A small gear case on a robot vacuum's roller drive needs closing against dust and hair, 500,000 times a year. Seen from its open side and measured from the roller's axis, the case follows three circles: 14.4 mm radius about that axis, 21 about the idler at 12.8 ahead and 11.4 above, and 13.4 about the motor at 34 ahead and 18 above. Screw posts for 2.2 mm screws stand at 24 ahead, 34.5 above, and at 13.5 behind, 12 above. The idler's 2 mm pin stands 1.3 out of the rim. Its wheel, 36.8 across, lies 0.4 below the rim. The roller's gear, 20 across at its roots, lies 3.9 below and must be kept from creeping out. The chassis is 4.8 beyond the rim.

The cover closes the case, steadies the idler's pin and holds the roller's gear in. A flat 2 mm plate of PC-ABS does this. It follows the case's outline 0.15 inside its edge, with two ears for the screws.

The pin enters a blind hole 2.05 wide and 1.6 deep, so its free end is supported and it can't work out. The plate is too thin there, so a boss 0.8 high backs the hole. At 2.8 in all the cover stays 2 clear of the chassis.

The roller's gear lies deep in the case, partly behind the idler's wheel. A peg 3.4 in diameter reaches down to it on the side away from the idler, 8 from the roller's axis. There it misses the wheel by 5 and faces solid gear inside the teeth. It stops 0.25 short, so it rubs only if the gear creeps.

The model, in FreeCAD:

```python
"""Roller case cover, in the robot's axes: x runs out of the case, whose rim is at x = 93.2; -y is ahead, z is up. The roller's axis lies at y = -31, z = 20."""

import math
import FreeCAD as App
import Part
from FreeCAD import Vector

DRAFT = 1.0
BIG, SMALL = 2.9, 2.2  # thread-forming screws
CLEAR = {BIG: 3.2, SMALL: 2.5}
GEAR_PIN = 2
ROLLER_Y = -31
ROLLER_Z = 20
CASE_RIM = 93.2
ROLLER_MOTOR, ROLLER_STAGES, ROLLER_H = (-65, 38), [(0.6, 14, 60), (0.7, 18, 31)], [(89.7, 92.8), (85.8, 89.3)]  # 7.4 to 1
CASE_SCREWS = [(-55, 54.5), (-17.5, 32)]


def polar(r, angle, x=0, y=0):
    return x + r * math.cos(math.radians(angle)), y + r * math.sin(math.radians(angle))


def bearing(a, b):
    return math.degrees(math.atan2(b[1] - a[1], b[0] - a[0]))


def disc(d, place, start, end):
    """A cylinder along x, at place (y, z)."""
    return Part.makeCylinder(d / 2, end - start, Vector(start, *place), Vector(1, 0, 0))


def lobes(start, end, *circles):
    """The outline of a belt laid anticlockwise round circles (y, z, r), extruded along x."""
    ways = [bearing(a, b) - math.degrees(math.acos((a[2] - b[2]) / math.dist(a[:2], b[:2]))) for a, b in zip(circles, circles[1:] + circles[:1])]
    edges = []
    for k, (y, z, r) in enumerate(circles):
        ny, nz, nr = circles[(k + 1) % len(circles)]
        first = Vector(start, *polar(r, ways[k - 1], y, z))
        middle = Vector(start, *polar(r, ways[k - 1] + (ways[k] - ways[k - 1]) % 360 / 2, y, z))
        last = Vector(start, *polar(r, ways[k], y, z))
        edges.append(Part.Arc(first, middle, last).toShape())
        edges.append(Part.LineSegment(last, Vector(start, *polar(nr, ways[k], ny, nz))).toShape())
    return Part.Face(Part.Wire(edges)).extrude(Vector(end - start, 0, 0))


def centres(stages):
    return [module * (pinion + wheel) / 2 for module, pinion, wheel in stages]


def between(a, b, from_a, from_b):
    """The upper of the two points that lie from_a from a and from_b from b."""
    d = math.dist(a, b)
    return polar(from_a, bearing(a, b) + math.degrees(math.acos((from_a**2 + d * d - from_b**2) / (2 * from_a * d))), *a)


ROLLER = (ROLLER_Y, ROLLER_Z)
ROLLER_IDLER = between(ROLLER_MOTOR, ROLLER, *centres(ROLLER_STAGES))


def case_outline(start, end, grow=0):
    """Round motor, idler and the roller's gear."""
    belt = lobes(start, end, (*ROLLER_MOTOR, 13.4 + grow), (*ROLLER, 14.4 + grow))
    return belt.fuse(disc(2 * (21 + grow), ROLLER_IDLER, start, end))


def make_roller_case_cover():
    cover = case_outline(CASE_RIM, CASE_RIM + 2, -0.15)
    tabs = [lobes(CASE_RIM, CASE_RIM + 2, (*at, 2.4), (*polar(5, bearing(at, ROLLER_IDLER), *at), 2.9)) for at in CASE_SCREWS]
    cover = cover.multiFuse(tabs).removeSplitter()
    cover = cover.fuse(disc(5, ROLLER_IDLER, CASE_RIM + 2, CASE_RIM + 2.8))

    length = CASE_RIM - (ROLLER_H[1][1] + 0.25)
    place = polar(8, bearing(ROLLER_IDLER, ROLLER), *ROLLER)
    stop = Part.makeCone(1.7, 1.7 - length * math.tan(math.radians(DRAFT)), length, Vector(CASE_RIM, *place), Vector(-1, 0, 0))
    cover = cover.fuse(stop)  # keeps the roller's gear in place

    cover = cover.cut(disc(GEAR_PIN + 0.05, ROLLER_IDLER, CASE_RIM, CASE_RIM + 1.6))
    for at in CASE_SCREWS:
        cover = cover.cut(disc(CLEAR[SMALL] - 0.1, at, 90, 99))
    return cover.removeSplitter()


result = make_roller_case_cover()
Part.show(result)
```
